Steering links in a small racing car end in ball joints, and this is the socket. Each car has four: two with right-hand and two with left-hand threads, so 2,000 of each a year.

The ball is steel, 4.2 mm in diameter with flats 3.2 mm apart, and an M2 screw clamps it by those flats. The clamping faces are narrow, at most 4.6 mm wide. On one link, which tilts by less than 2 degrees, a steering arm also runs alongside, 2.3 mm from the ball's centre plane. The link rod is M2, with 6 mm of thread to go in and 1 mm more for adjustment. Its end starts 8 mm from the ball's centre.

The joint goes on by hand, has no more than 0.05 mm of slack and tilts 10 degrees either way. The servo can put 14 N through it. Owners turn the rod to adjust the steering, and the setting must then stay put without a locknut.

Nylon answers both the snap fit and the missing locknut: it stretches over the ball, and it grips a tapped thread. It is injection moulded, and since the thread is tapped afterwards, one tool serves both hands.

The eye is 6.6 mm across and 2 mm thick, with a 4.22 mm spherical seat. Its mouth is 3.72 mm, so it holds the ball by 0.24 mm a side. That catch is modest, because a thicker eye would stretch the nylon more on fitting. The thin eye also leaves 0.6 mm beside each flat, enough for the 10 degree tilt.

The barrel is 3.8 mm in diameter, which passes the steering arm with 0.4 mm to spare, and ends 14 mm from the ball. The M2 thread is 7 mm deep with 0.9 mm of wall. At 14 N the eye's two sides carry about 3 MPa.

The model, in CadQuery:

```python
"""Rod end."""

import cadquery as cq

M2 = 2
M2_CORE = 1.6
DRILL_PAST = 0.8
ROD_END_D, ROD_END_T, ROD_END_SEAT, ROD_END_L, ROD_END_BARREL, ROD_END_NECK, ROD_END_TAP = 6.6, 2, 4.22, 14, 3.8, 5.5, 7


def blind_thread(plane, depth):
    """An M2 hole that runs from the plane along its normal."""
    thread = cq.Workplane(plane).circle(M2 / 2).extrude(depth)
    core = cq.Workplane(plane).circle(M2_CORE / 2).extrude(depth + DRILL_PAST)
    return thread.union(core)


eye = cq.Workplane("XY").circle(ROD_END_D / 2).extrude(ROD_END_T / 2, both=True)
web = (
    cq.Workplane("XY")
    .polyline([
        (0, -ROD_END_D / 2 + 0.4),
        (ROD_END_NECK + 1, -ROD_END_T / 2),
        (ROD_END_NECK + 1, ROD_END_T / 2),
        (0, ROD_END_D / 2 - 0.4),
    ])
    .close()
    .extrude(ROD_END_T / 2, both=True)
)
barrel = (
    cq.Workplane("XY")
    .polyline([
        (ROD_END_D / 2, 0),
        (ROD_END_L, 0),
        (ROD_END_L, ROD_END_BARREL / 2),
        (ROD_END_NECK, ROD_END_BARREL / 2),
        (ROD_END_D / 2, ROD_END_T / 2 - 0.1),
    ])
    .close()
    .revolve(360, (0, 0, 0), (1, 0, 0))
)
end = (
    eye.union(web)
    .union(barrel)
    .cut(cq.Workplane("XY").sphere(ROD_END_SEAT / 2))
    .cut(blind_thread(cq.Plane(origin=(ROD_END_L, 0, 0), xDir=(0, 1, 0), normal=(-1, 0, 0)), ROD_END_TAP))
)

result = end
```
